A battery of 28 round 18650 cells, up to 18.6 mm across and 46 g each, needs a piece at each end that holds the cells apart. They stand in seven columns of four. Nickel-plated strips 0.2 mm thick are welded to their ends, and these fix the pitch at 19.8 mm both ways. From one edge, three strips of 31.8 mm each bridge two columns, and a 12 mm strip serves the seventh; the other end has the same pattern turned round. The finished pack slides into a bay 140.8 mm wide and 81.3 mm high, whose ribs stop it at the ends. At one end they stand between the strips, at the other a single rib runs across them. Fish paper 0.5 mm thick is glued over each end first. It rides in a vehicle that gets knocked about. That makes 40,000 pieces a year.

The piece touches every cell, so it is moulded in flame-retardant PC-ABS. It has 28 pockets, 10 mm deep and 18.64 mm across at the bottom, widening by draft toward the mouth. An 18.6 mm cell just enters, and adhesive fills the play round smaller ones. About 1 mm of plastic is left between neighbours.

The cells stop against lips 1.5 mm thick. These run between the strips and overlap each cell's edge by nearly 3 mm, so the windows stay 0.4 mm clear of each strip's sides. The strips lie sunk by 1.3 mm under the paper, so the bay's ribs bear on the lips through it and never on live metal, even where one crosses the strips.

The outside follows the cells' rounds and measures 140.4 x 81 mm, which just clears the bay. One shape serves both ends, since the strip pattern repeats when it is turned round.

CAD program (build123d, mm):

```python
"""Cell holder. z = 0 is the plane of the cells' ends. They stop on its lips, and the strips lie sunk between these."""

import math
from build123d import *

DOWN = (0, 0, -1)
CUT = Mode.SUBTRACT
DRAFT = 0.6
CELL_D = 18.4
CELL_PITCH = 19.8
SERIES = 7
PARALLEL = 4
HOLDER_D = 21.6
HOLDER_L = 10
HOLDER_LIP = 1.5
END_COLUMN = CELL_PITCH * (SERIES - 1) / 2


def lean(length, draft=DRAFT):
    return abs(length) * math.tan(math.radians(draft))


def post(at, way, d, length, draft=DRAFT):
    """A drafted boss or core: d across at its free end, growing toward its root."""
    return Solid.make_cone(d / 2, d / 2 + lean(length, draft), length, Plane(at, z_dir=way))


def rect(x0, x1, y0, y1):
    return [(x0, y0), (x1, y0), (x1, y1), (x0, y1)]


def contour(points, r=0.0, grow=0.0, z=0.0):
    """A closed outline with corners of radius r (or a point's own, as its third number), moved outward by grow."""
    p = [Vector(x, y, z) for x, y, *_ in points]
    hand = math.copysign(1, sum(a.X * b.Y - b.X * a.Y for a, b in zip(p, p[1:] + p[:1])))
    corners = []
    for a, b, c, given in zip(p[-1:] + p, p, p[1:] + p[:1], points):
        u, v = (b - a).normalized(), (c - b).normalized()
        corner = b + Vector(u.Y + v.Y, -u.X - v.X) * (hand * grow / (1 + u.dot(v)))
        radius = given[2] if len(given) > 2 else r
        back = radius and (radius + grow * math.copysign(1, u.cross(v).Z * hand)) * abs(u.cross(v).Z) / (1 + u.dot(v))
        corners.append((corner - u * back, u, corner + v * back, back))
    edges = []
    for (start, way, end, back), following in zip(corners, corners[1:] + corners[:1]):
        if back:
            edges.append(Edge.make_tangent_arc(start, way, end))
        edges.append(Edge.make_line(end, following[0]))
    return Wire(edges)


def prism(points, z0, z1, draft=0.0, r=0.0, grow=0.0, on=Plane.XY):
    """An outline at z0, extruded to z1; it narrows by its draft on the way."""
    first = contour(points, r, grow, z0)
    solid = Solid.make_loft([first, contour(points, r, grow - lean(z1 - z0, draft), z1)], True) if draft else Solid.extrude(Face(first), (0, 0, z1 - z0))
    return solid.transform_shape(on.reverse_transform)


STRIP_H = 72
STRIP_W = 12
HOLDER_LIPS = [2 * k * CELL_PITCH - END_COLUMN - CELL_PITCH / 2 for k in range(4)] + [END_COLUMN + CELL_PITCH / 2]      # between the strips

with BuildPart() as holder:
    with GridLocations(CELL_PITCH, CELL_PITCH, SERIES, PARALLEL):
        add(post((0, 0, HOLDER_LIP), DOWN, HOLDER_D - 2 * lean(HOLDER_L + HOLDER_LIP), HOLDER_L + HOLDER_LIP))
    with GridLocations(CELL_PITCH, CELL_PITCH, SERIES, PARALLEL):
        add(post((0, 0, 0), DOWN, CELL_D + 0.24, HOLDER_L), mode=CUT)       # for 18650 cells of up to 18.6, bedded in adhesive
    lip = (CELL_PITCH - STRIP_W) / 2 - 0.4
    add([prism(rect(a + lip, b - lip, -STRIP_H, STRIP_H), 0, HOLDER_LIP, -5) for a, b in zip(HOLDER_LIPS, HOLDER_LIPS[1:])], mode=CUT)

result = holder.part
```
